Four infrared switches look down from a crossbar at the front of a pool robot. Each needs its own holder, so we use 600 a year.

The switch has an M18 x 1 barrel and is clamped between two nuts, 22 mm across flats and 4 mm thick. Datum: the barrel's upright axis, and the face under the upper nut. The crossbar's front face is 19.5 mm behind the axis. Its middle is 6 mm above the datum face; it is 10 mm high and offers two M3 holes, 5 mm to each side of the axis. The next switch can be as near as 30 mm.

When the robot meets a wall, up to 30 N can push the barrel backwards at its lower end, 10 mm below the datum face. Chlorinated water.

At 600 a year a plain angle is the cheapest holder: laser-cut from 1.21 mm stainless 304, bent once and painted black.

The shelf has an 18.5 mm hole for the M18 barrel and a round front of 12 mm radius. Only 2.75 mm of metal is left beside the hole, but the two nuts clamp it from both sides. At 24 mm wide the holder leaves 6 mm to its neighbour at 30 mm spacing. The upright face stands far enough back for the upper nut to turn clear of the bolt heads.

The knock acts 16 mm below the bolts: 30 x 16 = 480 N mm. Across the two bolt holes 17.6 mm of width remains, which makes 112 MPa, well under yield. The bolt holes end about 3 mm above the bend, so they can be cut in the flat.

CAD program (build123d, mm):

```python
"""Sensor bracket.

The barrel's axis is z, and y points back to the crossbar. z = 0 is the shelf's underside; the datum face, under the upper nut, is at z = 1.21.
"""

from build123d import *

BAR_T = 1.52
STEEL_T = 1.21
KIT_HOLE = 3.2
KIT_PITCH = 10
SIDES = (1, -1)  # left, right
RAIL_Z = -30
BAR_Y = -85
BAR_W = 10
SENSOR_Y = -106
SENSOR_HOLE = 18.5
SENSOR_SHELF_Z = -36
SENSOR_BRACKET_W = 24


def folded(mid_line, thickness, radius, plane):
    """The section of a bent strip along its middle line."""
    with BuildSketch(plane) as sketch:
        with BuildLine():
            FilletPolyline(*mid_line, radius=radius + thickness / 2)
        trace(line_width=thickness)
    return sketch.sketch


def facing(origin, z_dir, x_dir=None):
    return Plane(origin=origin, x_dir=x_dir, z_dir=z_dir).location


UPWARD = (Align.CENTER, Align.CENTER, Align.MIN)
AFT = (0, 1, 0)
BRACKET_BACK = BAR_Y - BAR_T - SENSOR_Y  # from the sensor's axis to the face on the crossbar
BRACKET_HOLE_Z = RAIL_Z - SENSOR_SHELF_Z + STEEL_T

t, half = STEEL_T, SENSOR_BRACKET_W / 2
with BuildPart() as bracket:
    extrude(folded([(0, t / 2), (BRACKET_BACK - t / 2, t / 2), (BRACKET_BACK - t / 2, BRACKET_HOLE_Z + BAR_W / 2)], t, t, Plane.YZ), half, both=True)
    Cylinder(half, t, align=UPWARD)
    Hole(SENSOR_HOLE / 2)
    with Locations(*[facing((s * KIT_PITCH / 2, BRACKET_BACK, BRACKET_HOLE_Z), AFT) for s in SIDES]):
        Hole(KIT_HOLE / 2, 2 * t)

result = bracket.part
```
